- Dry box for a pool cleaner's battery and electronics. Datum: sealing face, z 0, centre, z up, mm.
- Lid: mouth 108x96 R12, entered 2.5 deep; twelve 2.9 screws from below at (±18,±57.5), (±57.2,±51.2), (±63.5,±11). Silicone gasket 2 wide, 2.6 high.
- Motors Ø35.8 at ±(32,-14), down to z -48.
- Battery 56x37x68 at (20,27.6), under a 6 mm foam pad.
- Board 62x39 at (-20,-25.5), underside z -43; screws ±26.5, ±15 from its middle.
- Base at z -75, on sponge. Through it: button (-32,-22) and socket (-6,-22), Ø12 threads; M3 electrodes (-36,12), (-22,12), heads near z -82. In a blind hole from below: the socket cap's tether screw (16,-22), z -81.3.
- PG7 gland through the -X wall, y -25, z -20.
- Filter rim around it, top z -41, may lift 1.
- Lifted out, the upper half stands on this box.
- 0.25 bar outside. 30,000 a year.

Depth pressure and many openings suggest one deep ABS moulding with its only long joint at the top. Walls and floor are 3 mm. On a floor of about 105 x 93 mm, 0.025 MPa gives some 9 MPa, and more at the edges of the holes, which are to be tested.

The flange is 4.4 mm thick. Its groove is 2 mm deep, so the gasket is squeezed by 0.6 mm, and all twelve screws pass outside it.

Inside, a low cradle holds the battery in its corner, and the pad presses it down. Four posts carry the board; webs brace two of them. The gland gets a flat spot face, parallel to the drafted wall.

Outside, eight ribs end 0.7 mm above the filter's rim. The electrodes stand on bosses 6 mm below the base, under any trapped air. Four feet reach 11 mm down, lower than the button and socket, and carry the lifted half.

The part in CadQuery (millimetres):

```python
"""Box, placed as in the cleaner: z = 0 is the pool floor, and the sealing face lies at z = 107."""

from math import copysign, cos, radians, sin, tan
import cadquery as cq

WALL = 2.5  # of the deck under the filter; the box has its own
DRAFT = 1  # outer walls
RIB_DRAFT = 0.6  # ribs, bosses and bores
PILOT_SMALL, CLEAR_SMALL, BOSS_SMALL = 2.4, 3.2, 6  # tapping screw 2.9
BOSS_LARGE = 7
BOX = (2 * 54, 2 * 48, 12)  # length, width and corner radius of the mouth
BOX_WALL, BOX_BOTTOM, BOX_TOP, FLANGE_W, FLANGE_T = 3, 32, 107, 7, 4.4
GROOVE_IN = 2
GROOVE_W = 3.2
GROOVE_DEPTH = 2
LID_SCREWS = [(sx * x, sy * y) for x, y in ((18, 57.5), (57.2, 51.2), (63.5, 11)) for sx in (1, -1) for sy in (1, -1)]
BOX_RIB_PITCH = 36
BOX_FOOT_X, BOX_FOOT_Y, BOX_FOOT_H = 40, 34, 11
PACK_X = 20
PACK_Y = 27.6
CELL_D = 18.6
BOARD_X = -20
BOARD_Y = -25.5
BOARD_Z = 64
BOARD_HOLES = [(-26.5, -15), (26.5, -15), (-26.5, 15), (26.5, 15)]
BUTTON_AT, SOCKET_AT, TETHER_L, PANEL_HOLE = (-32, -22), (-6, -22), 22, 12.2
SOCKET_HEAD = 5
TETHER_T = 1.5
TETHER_SPIGOT = 4.2
ELECTRODES, ELECTRODE_Z = [(-36, 12), (-22, 12)], 26
GLAND_Y = -25
GLAND_Z = 87
GLAND_HOLE = 12.7
GLAND_PANEL = 2
GLAND_SPOT = 18.4
DECK = 61
DECK_TOP = DECK + WALL
FILTER_T = 2.5
HOLD_Z = DECK_TOP + FILTER_T + 0.1  # just over the filter's rim
BOX_HOLD_Z = HOLD_Z + 0.6  # foot of the box's ribs, 0.7 clear of the filter's rim, so that they never keep the cleaner's halves from closing


def outline(size, grow=0):
    """A rectangle of the given length, width and corner radius, moved outward by grow."""
    length, width, radius = size
    sketch = cq.Sketch().rect(length + 2 * grow, width + 2 * grow)
    return sketch.vertices().fillet(radius + grow).reset() if radius else sketch


def prism(size, z0, z1, draft=0, grow=0, x=0, y=0):
    """The outline, grown, at z0, drawn to z1. A positive draft narrows it on the way."""
    plane = cq.Workplane("XY", origin=(x, y, z0))
    if not draft:
        return plane.placeSketch(outline(size, grow)).extrude(z1 - z0)
    end = outline(size, grow - abs(z1 - z0) * tan(radians(draft)))
    return plane.placeSketch(outline(size, grow), end.moved(cq.Location(cq.Vector(0, 0, z1 - z0)))).loft(ruled=True)


def wall(size, z0, z1, inner, outer, draft=RIB_DRAFT, x=0, y=0):
    """A closed rib between two offsets of an outline, as thick as that at its free edge z0, and thicker at its root z1."""
    return prism(size, z0, z1, -draft, outer, x, y).cut(prism(size, z0, z1, draft, inner, x, y))


def post(points, z0, z1, d, draft=-RIB_DRAFT):
    """Bosses or bores of diameter d at z0, drawn to z1. A positive draft narrows them on the way."""
    high, start, way = abs(z1 - z0), cq.Vector(0, 0, 0), cq.Vector(0, 0, copysign(1, z1 - z0))
    if draft:
        pin = cq.Solid.makeCone(d / 2, d / 2 - high * tan(radians(draft)), high, start, way)
    else:
        pin = cq.Solid.makeCylinder(d / 2, high, start, way)
    return cq.Workplane("XY", origin=(0, 0, z0)).pushPoints(points).eachpoint(lambda loc: pin.moved(loc), True)


def cored(points, mouth, floor, d):
    """Blind holes of diameter d at their mouth, as a core pin leaves them."""
    return post(points, mouth, floor, d, RIB_DRAFT)


BOX_FLOOR = BOX_BOTTOM + BOX_WALL
TETHER_AT, TETHER_SEAT = (SOCKET_AT[0] + TETHER_L, SOCKET_AT[1]), BOX_BOTTOM - SOCKET_HEAD - TETHER_T + 0.2
BOARD_SCREWS = [(BOARD_X + x, BOARD_Y + y) for x, y in BOARD_HOLES]
PACK = (3 * CELL_D, 2 * CELL_D, CELL_D / 2 - 0.1)
GLAND_X = -BOX[0] / 2 - GLAND_PANEL + (BOX_TOP - GLAND_Z) * tan(radians(DRAFT))  # the floor of its spot face


def flange(z0, z1):
    """The rim that box and lid share, with an ear for each screw."""
    return prism(BOX, z0, z1, RIB_DRAFT, FLANGE_W).union(post(LID_SCREWS, z0, z1, BOSS_SMALL + 1.6, RIB_DRAFT))


def gland_opening(reach):
    """The gland's hole, and the spot face on which it seals."""
    hole = cq.Solid.makeCylinder(
        (GLAND_HOLE + 0.1) / 2, reach, cq.Vector(GLAND_X + GLAND_PANEL + 0.2, GLAND_Y, GLAND_Z), cq.Vector(-1, 0, 0)
    )
    spot = cq.Solid.makeCone(
        GLAND_SPOT / 2,
        GLAND_SPOT / 2 + reach * tan(radians(2)),
        reach,
        cq.Vector(GLAND_X, GLAND_Y, GLAND_Z),
        cq.Vector(-cos(radians(DRAFT)), 0, -sin(radians(DRAFT))),
    )
    return cq.Workplane(obj=hole).union(cq.Workplane(obj=spot))


def make_box():
    """It is screwed to the lid from below, so that it comes off with the pumps left in place."""
    length, width = BOX[0] / 2, BOX[1] / 2
    rib = prism((5.4, 1.4, 0), BOX_HOLD_Z, BOX_TOP - 3, -RIB_DRAFT, x=3.7)
    feet, foot_z = [(sx * BOX_FOOT_X, sy * BOX_FOOT_Y) for sx in (1, -1) for sy in (1, -1)], BOX_BOTTOM - BOX_FOOT_H

    # holds the battery in its corner
    cradle = wall(PACK, BOX_FLOOR + 14, BOX_FLOOR - 1, 0.4, 2, x=PACK_X, y=PACK_Y).intersect(
        prism((70, 40, 0), BOX_FLOOR + 15, BOX_FLOOR - 2, -RIB_DRAFT, x=PACK_X, y=PACK_Y - 10)
    )

    box = prism(BOX, BOX_TOP, BOX_BOTTOM, DRAFT, BOX_WALL).faces("<Z").edges().fillet(3)
    box = box.union(flange(BOX_TOP, BOX_TOP - FLANGE_T))

    # ribs hold the filter down
    places = [(length, 0, 0), (-length, 0, 180)]
    places += [(k * BOX_RIB_PITCH, side * width, side * 90) for k in (-1, 0, 1) for side in (1, -1)]
    for x, y, way in places:
        box = box.union(rib.rotate((0, 0, 0), (0, 0, 1), way).translate((x, y, 0)))

    box = (
        box.union(post(feet, foot_z, BOX_BOTTOM + 1, BOSS_LARGE))  # the lifted half stands on these
        .cut(cored(feet, foot_z, BOX_BOTTOM, 4))
        .union(post(ELECTRODES, ELECTRODE_Z, BOX_BOTTOM + 1, 8))  # reach under any air that stays here
        .cut(prism(BOX, BOX_TOP, BOX_FLOOR, DRAFT))
        .cut(wall(BOX, BOX_TOP - GROOVE_DEPTH, BOX_TOP + 1, GROOVE_IN, GROOVE_IN + GROOVE_W, 0))
        .union(cradle)
        .union(post([TETHER_AT], BOX_FLOOR + 3, BOX_BOTTOM + 1, BOSS_SMALL))
        .union(post([TETHER_AT], BOX_BOTTOM - SOCKET_HEAD, BOX_BOTTOM + 1, BOSS_SMALL))
        .union(post([TETHER_AT], TETHER_SEAT, BOX_BOTTOM, TETHER_SPIGOT, 0))  # the screw seats on this, through the tether
        .union(post(BOARD_SCREWS, BOARD_Z, BOX_FLOOR - 1, BOSS_SMALL - 0.4))
    )

    # webs tie the posts beside the power plugs to the wall
    for (x, y), way, reach in zip(BOARD_SCREWS, (225, 270), (6, 7)):
        web = prism((reach, 1.4, 0), BOARD_Z - 0.5, BOX_FLOOR - 1, -RIB_DRAFT, x=reach / 2)
        box = box.union(web.rotate((0, 0, 0), (0, 0, 1), way).translate((x, y, 0)))

    return (
        box.cut(cored(BOARD_SCREWS, BOARD_Z, BOARD_Z - 11, PILOT_SMALL))
        .cut(post([BUTTON_AT, SOCKET_AT], BOX_BOTTOM - 1, BOX_FLOOR + 1, PANEL_HOLE, 0))
        .cut(cored(ELECTRODES, ELECTRODE_Z, BOX_FLOOR + 1, 3.4))
        .cut(post(LID_SCREWS, BOX_TOP, BOX_TOP - FLANGE_T - 1, CLEAR_SMALL))
        .cut(cored([TETHER_AT], TETHER_SEAT, BOX_FLOOR - 0.5, PILOT_SMALL))
        .cut(gland_opening(6))
    )


result = make_box()
```
